- Ends the up-and-down stroke of a welding gun by meeting the earthed metal holder that the gun slides in.
- It sits on the gun's rack, around an M3 cap screw that is live at welding voltage: head 5.5 mm across and 3 mm high.
- The screw's axis is 6 mm beyond the point where the holder must stop.
- The holder's end face begins 0.5 mm above the surface that the stop sits on.
- No metal of the screw may come within 3 mm of the holder.
- Knocks of about 120 N when the gun is wound hard against its end.
- Spatter and radiant heat; the lower one is some 85 mm from the nozzle's end.
- 400 a year.

The screw is already there and live, so the simplest stop is an insulating cup round its head. Phenolic laminate insulates, stands heat and doesn't melt under spatter as a thermoplastic would. The cup is drilled, counterbored and parted off from rod.

A diameter of 12 mm puts its rim exactly 6 mm from the screw's axis. Being round, it stops the gun at the same place however it is turned. The screw's head is then 3.25 mm from the holder. A knock can shift the cup by the 0.2 mm of play round the screw, which leaves 3.05 mm, just over the 3 mm needed.

It is 7 mm high. A counterbore 6.5 mm wide and 4 mm deep sinks the 3 mm head 1 mm below the rim. Under the head 3 mm of laminate remains, with a 3.4 mm hole. A knock of 120 N presses on the screw over about 3 × 3 mm, or 13 MPa, which the laminate carries easily.

CAD program (build123d, mm):

```python
"""Height stop. Meets the holder at an end of the gun's stroke, and keeps the screw, which is live with the barrel, 3 away from it."""

import math
from collections import namedtuple
from build123d import *

CLEARANCE = {3: 3.4, 4: 4.5, 5: 5.5, 6: 6.6, 8: 9}  # ISO 273, medium
CAP_HEAD = {3: 5.5, 4: 7, 5: 8.5, 6: 10, 8: 13}  # ISO 4762
LEAD_IN = 0.4  # chamfer at bores and shaft ends
POINT = math.tan(math.radians(31))  # a 118 degree drill point, height per radius
HEIGHT_STOP_D, HEIGHT_STOP_H, HEIGHT_STOP_SEAT = 12, 7, 4  # insulating cups round the heads of the rack's screws
Bore = namedtuple("Bore", "at along d depth through thread thread_l ream mouth seat", defaults=(False, 0, 0, False, 0, None))
DOWN = (0, 0, -1)


def cleared(at, along, m, depth, seat=0):
    """A clearance hole for an M screw; seat: the depth of a counterbore for its cap head."""
    return Bore(at, along, CLEARANCE[m], depth, True, seat=(CAP_HEAD[m] + 1, seat) if seat else None)


def cutter(hole):
    """What the tools of a hole take away."""
    r = (hole.thread or hole.d) / 2
    if hole.seat:
        side = [(hole.seat[0] / 2, -0.5), (hole.seat[0] / 2, hole.seat[1]), (r, hole.seat[1])]
    elif hole.mouth:
        side = [(hole.mouth / 2 + 0.5, -0.5), (r, hole.mouth / 2 - r)]
    else:
        side = [(r, -0.5)]
    if hole.through:
        side += [(r, hole.depth + 0.5), (0, hole.depth + 0.5)]
    elif hole.thread:
        side += [(r, hole.thread_l), (hole.d / 2, hole.thread_l), (hole.d / 2, hole.depth), (0, hole.depth + hole.d / 2 * POINT)]
    else:
        side += [(r, hole.depth), (0, hole.depth + r * POINT)]
    return Plane(hole.at, z_dir=hole.along).location * Rot(0, 0, 45) * Solid.revolve(Face(Wire.make_polygon([(x, 0, z) for x, z in [(0, -0.5), *side]])), 360, Axis.Z)


def drill(holes):
    """Cuts the holes in the piece that is being built."""
    if holes:
        add([cutter(hole) for hole in holes], mode=Mode.SUBTRACT)


def steps(start, *lands, inside=False, ends=(LEAD_IN, LEAD_IN)):
    """Points (r, z) of a stepped shaft or bore from z = start; lands are (diameter, z where it ends). Both ends get a lead-in."""
    points, way = [], 1 if inside else -1
    for d, to in lands:
        points += [(d / 2, start), (d / 2, to)]
        start = to
    (r0, z0), (r1, z1) = points[0], points[-1]
    first = [(r0 + way * ends[0], z0), (r0, z0 + ends[0])] if ends[0] else [points[0]]
    last = [(r1, z1 - ends[1]), (r1 + way * ends[1], z1)] if ends[1] else [points[-1]]
    return first + points[1:-1] + last


def half_section(outside, inside=None):
    """The sketch that is revolved about z."""
    with BuildSketch(Plane.XZ) as section:
        Polygon(*outside, *(inside[::-1] if inside else [(0, outside[-1][1]), (0, outside[0][1])]), align=None)
    return section.sketch


HEIGHT_STOP = steps(0, (HEIGHT_STOP_D, HEIGHT_STOP_H))
HEIGHT_STOP_HOLES = [cleared((0, 0, HEIGHT_STOP_H), DOWN, 3, HEIGHT_STOP_H, HEIGHT_STOP_SEAT)]

with BuildPart() as stop:
    revolve(half_section(HEIGHT_STOP), Axis.Z)
    drill(HEIGHT_STOP_HOLES)

result = stop.part
```
